This lower body half of a radio-controlled stunt car carries the drives and electrics; 200,000 are needed a year. From the floor under the rear axle's middle (x right, y forward, z up) it meets 5.5 mm axle bushes at x ±30, z 36; rear gearbox feet at (−4.5, −8) and (−25.3, 8), z 32; front gearbox feet at (±17.5, 36.5), z 40, with a 24 mm drum round z 21.6 at y 61 to 69 and an 18.6 mm neck at z 36 that ends at y 83, with a 25 mm wide bumper plate that bears on the nose from in front at y 81.2; a 58.2 × 51.9 × 14.7 mm battery, changed from below, its 35 × 11 × 7.5 mm plug, and the cover's M2.5 screw at y 49.4; a 58.6 × 1.6 mm upright board at y −19; a 27 mm speaker behind it; four 5 mm LEDs, two switches and an M8 jack; the upper body at z 49, screwed at (±26.1, −30.4); and the shell, at (±21, 66.5). Stay above z 5 and within x ±40; knocks put 71 N fore or aft on a bush and 50 N on the nose.

Drives, board and lights should all drop in from above, so I make an open tub in injection-moulded ABS, parted at its rim at z = 49. Walls are 1.5 mm with 1° draft, and the mould opens vertically. The notches for bushes, LEDs and the front neck run out at the rim, so each part is laid in from above, and the upper body or the shell closes over it.

The battery lies flat in a bay that opens downward. Its roof is 1.3 mm thick and doubles as the floor under the drives, at z = 24.3. A raised pocket in that floor, up to about z = 35, takes the battery's plug. Behind the cells the bay is open to the tub, and the two mould halves meet there on a face 15 mm high. Upright, with no draft, it would scuff and flash, so the roof's rear edge stands 0.8 mm forward of the ledge for the cover's tongues, at y = −12.3, and this face leans by 3°.

Bosses for the gearbox feet stand on the same floor, and the tall front pair has gussets. Under the nose the floor bulges round the gearbox's drum. Five slots about 2 mm wide let the speaker out through the rear wall, ribs hold the board upright, and a hexagon pocket takes the cover screw's nut.

CAD program (CadQuery, mm):

```python
"""Lower chassis."""

import math
import cadquery as cq

WALL = 1.5
DRAFT = 1
RIB_DRAFT = 0.6
SHUT_DRAFT = 3  # where the mould halves slide past each other
SLIP = 0.15
RUN = 0.2
PILOT = 1.9
SCREW_HOLE = 2.5
BOSS = 5
AXLE_Z = 36
PRESS = 0.06
BUSH_D = 5.5
HALF_W, TAIL, TUB_FRONT = 31.5, -30, 47.5
BOTTOM = 6.7
LEDGE = 25
SEAM = 49
BAY_HALF, BAY_REAR, BAY_FRONT, BAY_TOP, COVER_T = 26.9, -13.1, 45.4, 23, 1.3
FLOOR, NOSE_FLOOR, NOSE_TIP = BAY_TOP + COVER_T, 13, 81.2
NOSE_PLAN = [(27, 58.5), (17.5, 64), (17.5, 77.5), (13.5, NOSE_TIP)]
POST, POST_D, POST_FOOT = (26.1, -30.4), 7, 38
SLOTS, SLOT_X, SLOT_PITCH, SLOT_W, SLOT_TOP = 5, 4.6, 4.1, 2.1, 45
SPEAKER_X = 12.5
SIDE_LED_Y, NOSE_LED_Y, LED_Z = -15, 73, 46.3
EAR, EAR_T = (21, 66.5), 2.5  # the shell's front screws
APRON_HALF, APRON_REAR = 35, 42  # closes the shell from below
POWER_AT, POWER_SWITCH = (11.8, 51.7), (12.8, 6.8, 6.5, 3, 3, 4.7)  # body, knob, throw and pitch of the tags
MUSIC_AT, MUSIC_SWITCH = (22, 52.5), (8.6, 3.7, 3.6, 1.5, 2, 2.5)
JACK_AT = (-14, 54.7)
BOARD_Y = -19.9
BOARD_T = 1.6
CELL_D = 14.5
WRAP = 0.1
PACK_Y, PACK_HALF = 13.5, 2 * CELL_D + WRAP
COVER_HALF = 27.4
FLANGE_H = 8
TONGUE_X = (-19, 0, 19)
TONGUE_REACH = 2
COVER_SCREW_Y, COVER_TAB_W, COVER_TAB_H = 49.4, 8, 3.6
COVER_SCREW_D = 2.5
COVER_NUT = (5, 2)
POCKET_Y, POCKET_TOP, LEAD_SLIT_X = (17.6, 32.8), 34, 24
INLINE_T = 7.5
INLINE_L = 35
MODULE = 0.5
SECOND_MODULE = 0.6
PINION, REAR_TEETH = 10, 44
FIRST_TEETH = (50, 16)
SECOND_TEETH = (32, 10)
MOTOR_L = 26.9


def centres(a, b, module=MODULE):
    return module * (a + b) / 2


REAR_IDLER = (0, AXLE_Z + centres(PINION, REAR_TEETH))
REAR_MOTOR = (centres(PINION, REAR_TEETH), REAR_IDLER[1])
CASE_BACK = -9
REAR_LUGS = [(-4.5, -8), (-25.3, 8)]
REAR_LUG_Z = 32
LAYSHAFT_Z = AXLE_Z - centres(FIRST_TEETH[1], SECOND_TEETH[0], SECOND_MODULE)
SECOND_Y = 63.4
SECOND_FACE = 3.5
LAY_DRUM = (12, SECOND_Y - 2, SECOND_Y + SECOND_FACE + 2.1)  # radius, from, to
NECK_R = 6
NECK_WALL = 3.3
FRONT_LUG, FRONT_LUG_Z = (17.5, 36.5), 40
SHELL_ROWS = [
    (SEAM - 9, 0, -30, 87, 38.4, 5, 2.4),
    (SEAM, 0, -29.8, 83, 38.2, 5, 2.43),
    (58, 0.01, -29.6, 77.8, 38, 5, 2.47),
    (67, 0.03, -29.3, 71.9, 37.8, 5, 2.53),
    (74.5, 0.05, -28.8, 67, 37.5, 5, 2.58),
    (79.5, 0.065, -27, 64.2, 36.9, 4.9, 2.6),
    (82.8, 0.075, -22.3, 62.9, 35.9, 4.7, 2.6),
    (84.5, 0.08, -14, 62.3, 34.7, 4.5, 2.6),
]
SHELL_WIDEST = 20
POD = (17, 77)
POD_R = 6
UP = (0, 0, 1)
DOWN = (0, 0, -1)
FORE = (0, 1, 0)
SIDES = (1, -1)


def level(z):
    """Plane for (x, y), facing up."""
    return cq.Plane.named("XY", (0, 0, z))


def across(y):
    """Plane for (x, z), facing aft."""
    return cq.Plane.named("XZ", (0, y, 0))


def along(x):
    """Plane for (y, z), facing right."""
    return cq.Plane.named("YZ", (x, 0, 0))


def polar(r, degrees):
    return r * math.cos(math.radians(degrees)), r * math.sin(math.radians(degrees))


def both_sides(half):
    return [*half, *[(-u, v) for u, v in reversed(half) if u]]


def outline(points, plane, radius=0, inset=0):
    wire = cq.Wire.makePolygon([plane.toWorldCoords(p) for p in points], close=True)
    if radius:
        wire = wire.fillet2D(radius, wire.Vertices())
    if inset:
        wire = wire.offset2D(-inset, "intersection")[0]
    return wire


def panel(u0, u1, v0, v1, plane, radius=0):
    (u0, u1), (v0, v1) = sorted((u0, u1)), sorted((v0, v1))
    return outline([(u0, v0), (u1, v0), (u1, v1), (u0, v1)], plane, radius)


def loft(*profiles):
    return cq.Solid.makeLoft(list(profiles))


def prism(profile, height, taper=0):
    """Extrudes a level profile up, or down if height is negative, narrowing by the taper."""
    rise = cq.Vector(0, 0, height)
    if not taper:
        return cq.Solid.extrudeLinear(profile, [], rise)
    shrink = abs(height) * math.tan(math.radians(taper))
    return loft(profile, profile.offset2D(-shrink, "intersection")[0].translate(rise))


def notch(u, v, radius, top, plane):
    """A U round (u, v) that opens toward top, with draft on its cheeks."""
    mouth = radius + abs(top - v) * math.tan(math.radians(RIB_DRAFT))
    return (
        cq.Workplane(plane)
        .moveTo(u - radius, v)
        .threePointArc((u, v - math.copysign(radius, top - v)), (u + radius, v))
        .lineTo(u + mouth, top)
        .lineTo(u - mouth, top)
        .close()
    )


def pegs(places, way, d, length, draft=RIB_DRAFT):
    """Round bosses or holes that run along way from each place, narrowing by the draft."""
    solids = []
    for at in places:
        if draft:
            end = d / 2 - length * math.tan(math.radians(draft))
            solids.append(cq.Solid.makeCone(d / 2, end, length, cq.Vector(*at), cq.Vector(*way)))
        else:
            solids.append(cq.Solid.makeCylinder(d / 2, length, cq.Vector(*at), cq.Vector(*way)))
    return cq.Compound.makeCompound(solids)


def pilots(places, way, depth):
    """Cored holes for tapping screws."""
    return pegs(places, way, PILOT, depth, RIB_DRAFT + 0.1)


def drum(r, start, end, lean=2):
    """Profile of a drum from start to end whose end faces lean in, for a mould that opens across its axis."""
    sag = r * math.tan(math.radians(lean))
    return [(0, start), (1, start), (r, start + sag), (r, end - sag), (1, end), (0, end)]


def oval(z, slope, tail, nose, half, full_rear, full_front, widest):
    """A smooth closed plan on a plane that drops forward by slope; fullness 2 is an ellipse, 6 nearly square."""
    points = []
    for k in range(48):
        c, s = polar(1, 90 + 7.5 * k)
        n, reach = (full_front, nose - widest) if s > 0 else (full_rear, widest - tail)
        r = (abs(c) ** n + abs(s) ** n) ** (-1 / n)
        y = widest + reach * r * s
        points.append(cq.Vector(half * r * c, y, z - slope * y))
    return cq.Wire.assembleEdges([cq.Edge.makeSpline(points, periodic=True, parameters=[float(k) for k in range(49)])])


def tub_plan(inset=0):
    return panel(inset - HALF_W, HALF_W - inset, TAIL + inset, TUB_FRONT - inset, level(SEAM), 3 - inset)


def nose_plan(rear, inset=0):
    return outline(both_sides([(NOSE_PLAN[0][0], rear - inset), *NOSE_PLAN]), level(SEAM), 2.5, inset)


def chin(grow):
    """The bulge under the nose that makes room for the second gear."""
    r, start, end = LAY_DRUM
    profile = drum(r + grow, start - grow, end + grow)
    return cq.Workplane(level(LAYSHAFT_Z)).polyline(profile).close().revolve(360, (0, 0, 0), (0, 1, 0))


def shut_off(z):
    """The y at which the mould halves meet behind the cells at that height, on a slope from the ledge's edge to the roof's."""
    return BAY_REAR + (z - BOTTOM - COVER_T + 0.1) * math.tan(math.radians(SHUT_DRAFT))


def lower_room():
    """The inside of the lower chassis, which reaches down behind the pack to the ledge for the cover's tongues."""
    return (
        cq.Workplane(obj=prism(tub_plan(WALL), LEDGE + WALL - SEAM, DRAFT))
        .union(prism(panel(-BAY_HALF, BAY_HALF, BAY_REAR, BAY_FRONT, level(LEDGE + WALL)), FLOOR - LEDGE - WALL))
        .union(prism(nose_plan(BAY_FRONT - 5, WALL), FLOOR - SEAM, DRAFT))
        .union(prism(nose_plan(BAY_FRONT + 1.1, WALL), NOSE_FLOOR + WALL - SEAM, DRAFT))
        .union(chin(0.3))
        .union(loft(
            panel(-BAY_HALF, BAY_HALF, -19.7, shut_off(LEDGE + WALL), level(LEDGE + WALL)),
            panel(0.3 - BAY_HALF, BAY_HALF - 0.3, BAY_REAR - TONGUE_REACH - 0.15, BAY_REAR, level(BOTTOM + COVER_T - 0.1)),
        ))
        .cut(prism(
            panel(-BAY_HALF - COVER_T, BAY_HALF + COVER_T, POCKET_Y[0] - WALL, POCKET_Y[1] + WALL, level(FLOOR)),
            POCKET_TOP + COVER_T - FLOOR,
            RIB_DRAFT,
        ))
    )


def plug_pocket():
    """Room over the pack for its in-line plug and the slack of the lead, with a cradle for the plug."""
    rear, front = POCKET_Y
    room = cq.Workplane(
        obj=prism(panel(0.2 - BAY_HALF, BAY_HALF - 0.2, rear, front, level(BAY_TOP)), POCKET_TOP - BAY_TOP, RIB_DRAFT)
    )
    room = room.cut(prism(panel(-12, 8, rear + INLINE_T + 0.5, rear + INLINE_T + 0.5 + WALL, level(POCKET_TOP)), -7, RIB_DRAFT))
    for s in SIDES:
        rib = panel(s * (INLINE_L / 2 + 0.2), s * (INLINE_L / 2 + 0.2 + WALL), rear - 1, rear + 2.2, level(POCKET_TOP))
        room = room.cut(prism(rib, -7, RIB_DRAFT))
    return room


def rim_notches():
    """Room in the rim for the axle's bushes, the wheel lights and the front gearbox's neck."""
    room = notch(0, AXLE_Z, NECK_R + NECK_WALL + 0.1, SEAM, across(NOSE_TIP + 2)).extrude(4.5)
    for s in SIDES:
        wall = along(s * (HALF_W - 1))
        room = (
            room.union(notch(0, AXLE_Z, (BUSH_D + RUN) / 2, SEAM, wall).extrude(1.2, both=True))
            .union(notch(SIDE_LED_Y, LED_Z, 2.55, SEAM, wall).extrude(1.2, both=True))
            .union(
                cq.Workplane(wall)
                .center(SIDE_LED_Y + 0.5, (LED_Z + 0.5 + SEAM) / 2)
                .rect(15, SEAM - LED_Z - 0.5)
                .extrude(1.2, both=True)
            )
            .union(notch(NOSE_LED_Y, LED_Z, 2.55, SEAM, along(s * (NOSE_PLAN[1][0] + 5))).extrude(7.2, both=True))
        )
    return room


def make_lower_chassis():
    posts = [(s * POST[0], POST[1], SEAM) for s in SIDES]
    ears = [(s * EAR[0], EAR[1], SEAM) for s in SIDES]
    rear_bosses = [(x, y, REAR_LUG_Z) for x, y in REAR_LUGS]
    front_bosses = [(s * FRONT_LUG[0], FRONT_LUG[1], FRONT_LUG_Z) for s in SIDES]
    tab_top, inner_floor, flange_top = BOTTOM + COVER_TAB_H, NOSE_FLOOR + WALL, BOTTOM + COVER_T + FLANGE_H + 0.1
    switches = [
        (cq.Plane((*POWER_AT, inner_floor), (1, 0, 0), UP), POWER_SWITCH),
        (cq.Plane((*MUSIC_AT, inner_floor), FORE, UP), MUSIC_SWITCH),
    ]
    z, slope, tail, nose, half, *full = SHELL_ROWS[1]
    apron = (
        cq.Workplane(obj=prism(oval(z, slope, tail, nose - 1, half - 1, *full, SHELL_WIDEST), -WALL))
        .intersect(prism(panel(-APRON_HALF, APRON_HALF, APRON_REAR, nose, level(SEAM + 1)), -WALL - 2))
        .union(pegs([(s * POD[0], POD[1], SEAM) for s in SIDES], DOWN, 2 * POD_R - 1.6, WALL, 0))
    )

    body = (
        cq.Workplane(obj=prism(tub_plan(), LEDGE - SEAM, DRAFT))
        .edges("<Z")
        .fillet(1)
        .union(loft(
            panel(-29, 29, -16.2, BAY_FRONT + 1.5, level(BOTTOM), 1.5),
            panel(-29.3, 29.3, -21, BAY_FRONT + 1.9, level(LEDGE + 1), 1.5),
        ))
        .union(prism(nose_plan(BAY_FRONT - 3), NOSE_FLOOR - SEAM, DRAFT))  # nose
        .union(chin(0.3 + WALL))
        .union(apron)
        .union(pegs(posts, DOWN, POST_D, SEAM - POST_FOOT))
    )
    for s in SIDES:  # ears for the shell's front screws
        body = body.union(prism(panel(s * 13, s * (EAR[0] + 3), EAR[1] - 3, EAR[1] + 3, level(SEAM), 2.5), -EAR_T))
    body = body.union(
        prism(panel(-4.2, 4.2, BAY_FRONT - 2, COVER_SCREW_Y + 4.2, level(inner_floor), 3.5), tab_top - inner_floor, DRAFT)
    ).cut(lower_room())

    # Battery bay for four AA cells, with rebates for the cover's flanges, ribs behind the pack and the plug's pocket
    body = (
        body.cut(loft(
            panel(-BAY_HALF, BAY_HALF, shut_off(BOTTOM), BAY_FRONT, level(BOTTOM)),
            panel(0.2 - BAY_HALF, BAY_HALF - 0.2, shut_off(BAY_TOP), BAY_FRONT - 0.2, level(BAY_TOP)),
        ))
        .cut(loft(
            panel(-COVER_HALF - RUN, COVER_HALF + RUN, shut_off(BOTTOM), BAY_FRONT - 0.3, level(BOTTOM)),
            panel(0.1 - COVER_HALF - RUN, COVER_HALF + RUN - 0.1, shut_off(flange_top), BAY_FRONT - 0.4, level(flange_top)),
        ))
        .cut(prism(
            panel(-COVER_TAB_W / 2 - 0.4, COVER_TAB_W / 2 + 0.4, BAY_FRONT - 1, COVER_SCREW_Y, level(BOTTOM)),
            COVER_TAB_H,
            DRAFT,
        ))
    )
    stop = PACK_Y - PACK_HALF - 0.1
    for s in SIDES:
        x = s * TONGUE_X[-1] / 2
        body = body.union(loft(
            panel(x - 0.7, x + 0.7, stop - 0.5, stop + 0.05, level(BOTTOM + 3)),
            panel(x - 0.55, x + 0.55, stop - 3, stop - 0.1, level(BAY_TOP - 4)),
        ))
    body = body.cut(plug_pocket()).cut(
        prism(panel(LEAD_SLIT_X - 0.9, LEAD_SLIT_X + 0.9, POCKET_Y[1] - 4.2, POCKET_Y[1] - 0.3, level(POCKET_TOP)), COVER_T)
    )

    # Gearbox bosses with their gussets, motor stop, board slots, speaker ribs, and seats for switches and nut
    body = body.union(pegs(rear_bosses, DOWN, BOSS, REAR_LUG_Z - FLOOR, -RIB_DRAFT))
    body = body.union(pegs(front_bosses, DOWN, BOSS, FRONT_LUG_Z - FLOOR, -RIB_DRAFT))
    for x, y, z in front_bosses:
        body = body.union(loft(
            panel(x - 0.7, x + 0.7, y, y + 8.5, level(FLOOR)),
            panel(x - 0.5, x + 0.5, y, y + 2.8, level(z - 0.5)),
        ))
        body = body.union(prism(panel(x - 2.2, x + 2.2, POCKET_Y[1] + 0.5, y, level(FLOOR)), POCKET_TOP - FLOOR, RIB_DRAFT))
    stop_x, stop_y = CASE_BACK + MOTOR_L + 1.9, REAR_MOTOR[0]
    body = body.union(
        prism(panel(stop_x, HALF_W - 0.9, stop_y - 0.95, stop_y + 0.95, level(LEDGE)), SEAM - LEDGE - 1, RIB_DRAFT)
    ).union(prism(panel(stop_x, BAY_HALF, stop_y - 0.95, stop_y + 0.95, level(LEDGE)), FLOOR - LEDGE))
    for s in SIDES:
        for y in (BOARD_Y - WALL - SLIP, BOARD_Y + BOARD_T + SLIP):
            rib = panel(s * (BAY_HALF + 0.2), s * (HALF_W - 0.7), y, y + WALL, level(LEDGE + WALL))
            body = body.union(prism(rib, 14, RIB_DRAFT))
        x = SPEAKER_X + s * 10
        body = body.union(prism(panel(x - 1.5, x + 1.5, TAIL + 4.5, TAIL + 6.1, level(LEDGE + WALL)), 10, RIB_DRAFT))
    body = body.union(
        prism(panel(-4.2, MUSIC_AT[0] + 3.4, BAY_FRONT + 1, POWER_AT[1] + 1.8, level(inner_floor), 0.8), 2.5)
    )
    for seat, (length, width, *_) in switches:
        body = body.union(
            prism(panel(-length / 2 - 1.4, length / 2 + 1.4, -width / 2 - 1.4, width / 2 + 1.4, seat, 0.8), 2.5)
        )
    for seat, (length, width, _, knob, throw, _) in switches:
        body = body.cut(
            prism(panel(-length / 2 - SLIP, length / 2 + SLIP, -width / 2 - SLIP, width / 2 + SLIP, seat), 2.5)
        ).cut(
            prism(panel(-(knob + throw + 1) / 2, (knob + throw + 1) / 2, -knob / 2 - 0.4, knob / 2 + 0.4, seat), -WALL)
        )
    body = body.cut(
        cq.Workplane(level(inner_floor))
        .center(0, COVER_SCREW_Y)
        .polygon(6, (COVER_NUT[0] - PRESS) / math.cos(math.pi / 6))
        .extrude(2.5)
    )

    # Speaker slots
    for k in range(SLOTS):
        x = SLOT_X + k * SLOT_PITCH
        half = [(SLOT_W / 2 + 0.1, LEDGE - 1), (SLOT_W / 2 - 0.15, SLOT_TOP)]
        body = body.cut(
            cq.Workplane(across(TAIL + 2)).polyline([(x + u, z) for u, z in both_sides(half)]).close().extrude(2.2)
        )

    return (
        body.cut(rim_notches())
        .cut(pilots(posts + rear_bosses + front_bosses, DOWN, 7.2))
        .cut(pegs([(x, y, BAY_TOP) for x, y, z in front_bosses], UP, 2.6, 8.6))
        .cut(pegs(ears, DOWN, SCREW_HOLE, EAR_T, 0))
        .cut(pegs([(0, COVER_SCREW_Y, tab_top)], UP, COVER_SCREW_D + 0.8, inner_floor - tab_top))
        .cut(pegs([(*JACK_AT, NOSE_FLOOR)], UP, 8.2, WALL, 0))  # M8 charging jack
    )


result = make_lower_chassis()
```
